- Two of these carry a 3D printer's control panel in front of its base; one shape serves both places. 60,000 a year.
- Datum: axis of the upper of two level M8 rods; y rear, z up. The lower rod is 22 below, or up to 0.5 less. The bench is 33 below.
- Panel board: 1.6 thick, 55 high, leaning back at 45°. Its back face runs from y = -82, z = -28 to y = -43, z = 11.
- At the left support, a display module's board lies 2.6 in front of it and needs backing near its lower edge.
- On the panel board's back, a memory card's socket at the left support and soldered pins, 1.9 long, at the right one need room.
- Ribs in the panel's cover, 10.4 apart, locate each support.
- Nuts on the rods: 5.6 left of the left support's middle, 15.6 right of the right one's. The panel must not slide.
- A finger presses with 10 N, square to the panel, on a line that passes 72 from the datum.
- It comes off by hand.

A press tips the panel about the upper rod: 10 × 72 / 22 = 33 N at the lower one. Hooks that drop over both rods take this directly, with a 2.4 mm finger behind each rod. Small barbs, 0.5 and 0.3, snap under the rods against lifting. The lower hook has 0.5 of extra height, so rods that lie a little closer together don't stop the upper one from seating.

The front end is a channel that slides onto the board from the side and holds both edges. Between them it stands back by up to 4.7, for the card's socket and the pins. Its lower lip reaches forward to 0.2 behind the display module, which it backs at the left.

Sliding is stopped by the nuts already there. The body is 10 wide, so its left side stands 0.6 from the left nut. A saddle on the lower rod reaches 10 further right and stops 0.6 from the right nut. That is how one shape serves both places.

Printed in ABS lying on its side, the hooks bend along the layers.

The part in OpenSCAD (millimetres):

```openscad
/*
Display support. From the upper front rod: a sprung hook on each front rod, and a channel round the board whose lower lip backs the module.
The left support's side and the right one's saddle stop at the rods' nuts, so the pod can't slide.
*/

$fn = 96;

M8 = 8;
PCB_T = 1.6;
LCD_PCB = 1.6;  // thickness of the board
CROSS_Z = [11, 33];
FRONT_Y = -198;
POD_AT = [-5, -296, 10];
POD_TILT = 45;
LCD_Z = -9;
PANEL_Y = [8, 63];
PANEL_Z = -14.8;
SUPPORT_T = 10;
// hooks on the upper and the lower rod
HOOK_T = 2.4;
HOOK_BARBS = [0.5, 0.3];
HOOK_PLAY = 0.5;
SADDLE_L = 10;
eps = 0.01;

low = PANEL_Y[0] - 0.1;
high = PANEL_Y[1] + 0.1;
face = -PANEL_Z - PCB_T - 0.1;
back = -PANEL_Z + 0.1;
lip = LCD_PCB - LCD_Z + 0.2;

r = M8 / 2 - 0.02;
rod = CROSS_Z[0] - CROSS_Z[1];
crown = rod + r + HOOK_PLAY + HOOK_T;

// y and z of a point that lies so far up the pod's face and so deep behind it.
function on_pod(up, deep) = [
    POD_AT[1] + up * cos(POD_TILT) + deep * sin(POD_TILT),
    POD_AT[2] + up * sin(POD_TILT) - deep * cos(POD_TILT)
];

function at(up, deep) = on_pod(up, deep) - [FRONT_Y, CROSS_Z[1]];

function finger(z, barb) = [
    [r + HOOK_T, z + 3], [r + HOOK_T, z - 5.5], [r + 0.7, z - 5.5],
    [r - barb, z - 2.5], [r - barb, z], [-r, z]
];

channel = [
    [17, 25], [15, 23.5], [low - 2.5, back - 0.7], [low - 2.5, face - 0.6],
    [low - 1.3, lip], [low + 1.5, lip], [low + 1.5, face], [low, face],
    [low, back], [low + 1.5, back], [low + 6, 19.5],
    [high - 7, 19.5], [high - 1.5, back], [high, back], [high, face],
    [high - 1.5, face], [high - 1.5, face - 1.8], [high + 3, face - 1.8], [high + 3, 25]
];

// A profile with y to the right and z up, extruded from x toward +x.
module side(x, length) {
    translate([x, 0, 0])
        rotate([90, 0, 90])
            linear_extrude(length)
                children();
}

module profile() {
    polygon(concat(
        [for (p = channel) at(p[0], p[1])],
        [[-8, 8], [2, 8]],
        finger(0, HOOK_BARBS[0]),
        [[-r, crown], [2.5, crown]],
        finger(rod, HOOK_BARBS[1]),
        [[-r, rod - 3], [-r - 1, rod - 5.5], [-r - 6, rod - 5.5], [-r - 12, -8], at(48, 25)]
    ));
}

module rods() {
    circle(r);
    hull()
        for (z = [rod, rod + HOOK_PLAY])
            translate([0, z])
                circle(r);
}

difference() {
    union() {
        side(-SUPPORT_T / 2, SUPPORT_T)
            profile();
        // saddle
        translate([0, -r - HOOK_T, rod])
            cube([SUPPORT_T / 2 + SADDLE_L, r + HOOK_T, crown - rod]);
    }
    side(-SUPPORT_T / 2 - eps, SUPPORT_T + SADDLE_L + 2 * eps)
        rods();
}
```
